Two of the four rotors on a 35 g toy quadcopter turn clockwise seen from above, and this is their propeller: 200,000 a year. It goes on a bare 0.8 mm motor shaft that ends 26.4 mm above the floor. A fixed motor cap below it ends at 21.5. It turns in a round opening of 19.6 mm radius at height 22.2, which widens upward by 1° a side. It should lift 0.21 N at 41,000 rpm for no more than 0.75 mN·m. It hits walls and carpets, must come off by hand for service, and must be told from the anticlockwise kind at assembly, where its arm carries one raised dot.

Lift for little torque asks for the largest disc that clears the opening. The tips reach about 17.9 mm from the axis, which leaves about 1.7 mm for a motor that tilts in a knock.

The two blades are cambered aerofoils, widest at half radius with a 6.5 mm chord. They are set at about 25° there and 15° at the tip, since the tip moves faster. They thin from 0.8 mm at the root to 0.55, with a 0.22 mm trailing edge. Nylon fills that edge when moulded and survives knocks.

The hub starts at 21.9, 0.4 mm above the cap. Its 0.77 mm bore presses onto the shaft over about 4 mm, with a lead-in, so it needs no screw and pulls off. The hub is cored from below round the shaft's boss, which keeps the plastic round the bore thin and the bore true. One pip on each blade matches the arm's dot.

CAD program (build123d, mm):

```python
"""Propeller A."""

import math
from build123d import *

DRAFT = 1
SLOPE = math.tan(math.radians(DRAFT))
PIP_D = 0.8
LEAD_IN = 0.3
MARKS = {"A": 1, "B": 2}
MARK_PITCH = 1.5
MARK_H = 0.2
BLADE_MARK_R = 5
MOTOR_TOP = 20.4
SHAFT_D, SHAFT_OUT, SHAFT_GRIP = 0.8, 6, 0.03
HUB_Z, HUB_R, HUB_FOOT_R, HUB_BALL_Z = 21.9, 2.9, 2.4, 27.3
HUB_CORE_R, HUB_BOSS_R = 1.8, 1  # cored out from below, round the shaft's boss
HUB_BAND_Z = 24.5  # the hub is straight from here to the ball, where the blades join it
BLADE = [(1.5, 1.3, 26.8, -1, 25.5, 0.8), (4, 1.8, 26.9, -2, 24.8, 0.7), (6.5, 2.1, 27, -3.1, 24.2, 0.6), (9, 2.2, 26.9, -3.7, 24.1, 0.6),
         (12, 2.1, 26.7, -3.3, 24.6, 0.55), (15, 1.7, 26.5, -2.5, 25.2, 0.55), (17.9, 1, 26.3, -1.3, 25.7, 0.55)]
AEROFOIL = [(0.04, 0.6), (0.15, 0.95), (0.4, 1), (0.65, 0.95), (0.85, 0.75)]  # share of the chord, share of the thickness
TRAILING_T, CAMBER = 0.22, 0.06


def spun(profile):
    """A solid of revolution about z, from the radius and height of its outside, bottom to top."""
    with BuildPart() as part:
        with BuildSketch(Plane.XZ):
            Polygon((0, profile[0][1]), *profile, (0, profile[-1][1]), align=None)
        revolve(axis=Axis.Z)
    return part.part


def cone(radius, z, to, lean=SLOPE):
    """A drafted round body that has this radius at z and grows by lean toward the height to."""
    return spun(sorted([(radius, z), (radius + lean * abs(to - z), to)], key=lambda p: p[1]))


def blade_section(row, hand, lift=0):
    """Leading edge, cambered middle and trailing edge of a section; hand: 1 turns anticlockwise."""
    r, lead_y, lead_z, trail_y, trail_z, _ = row
    lead, trail = Vector(r, hand * lead_y, lead_z + lift), Vector(r, hand * trail_y, trail_z + lift)
    return lead, (lead + trail) / 2 + Vector(0, 0, CAMBER * (lead - trail).length), trail


def blade(hand):
    """Cambered aerofoils with a round nose and a fine trailing edge."""
    sections = []
    for row in BLADE:
        camber = Edge.make_spline(list(blade_section(row, hand)), parameters=[0, 1, 2])
        halves = [(along, share * row[-1] / 2) for along, share in AEROFOIL] + [(1, TRAILING_T / 2)]
        upper, lower = ([camber @ along + (camber % along).cross(Vector(side * hand, 0, 0)) * half for along, half in halves] for side in (1, -1))
        steps = [math.sqrt(along) for along, _ in halves]
        skin = Edge.make_spline([*lower[::-1], camber @ 0, *upper], parameters=[*(-step for step in steps[::-1]), 0, *steps])
        sections.append(Face(Wire([skin, Edge.make_line(upper[-1], lower[-1])])))
    with BuildPart() as part:
        loft(sections)
    return part.part


def blade_pips(hand, count):
    """On the blade's upper face, near its root."""
    inner, outer = BLADE[1:3]
    with BuildPart() as pips:
        for n in range(count):
            share = (BLADE_MARK_R + n * MARK_PITCH - inner[0]) / (outer[0] - inner[0])
            row = [a + (b - a) * share for a, b in zip(inner, outer)]
            lead, middle, trail = blade_section(row, hand)
            with Locations(middle + (lead - trail).cross(Vector(-hand, 0, 0)).normalized() * (row[-1] / 2 + MARK_H - PIP_D / 2)):
                Sphere(PIP_D / 2)
    return pips.part


hand = -1
pips = MARKS["A"]

bore = (SHAFT_D - SHAFT_GRIP) / 2
with BuildPart() as part:
    with BuildSketch(Plane.XZ):
        with BuildLine():
            Polyline((0, HUB_BALL_Z + HUB_R), (0, HUB_Z), (HUB_FOOT_R, HUB_Z), (HUB_R, HUB_BAND_Z), (HUB_R, HUB_BALL_Z))
            RadiusArc((HUB_R, HUB_BALL_Z), (0, HUB_BALL_Z + HUB_R), -HUB_R)
        make_face()
    revolve(axis=Axis.Z)
    with PolarLocations(0, 2):
        add([blade(hand), blade_pips(hand, pips)])
    add(cone(HUB_CORE_R, HUB_Z, HUB_BALL_Z, -0.6 * SLOPE), mode=Mode.SUBTRACT)
    add(cone(HUB_BOSS_R, HUB_Z, HUB_BALL_Z, 0.6 * SLOPE))
    add(spun([(bore + 0.2, HUB_Z), (bore, HUB_Z + LEAD_IN), (bore, MOTOR_TOP + SHAFT_OUT)]), mode=Mode.SUBTRACT)

result = part.part
```
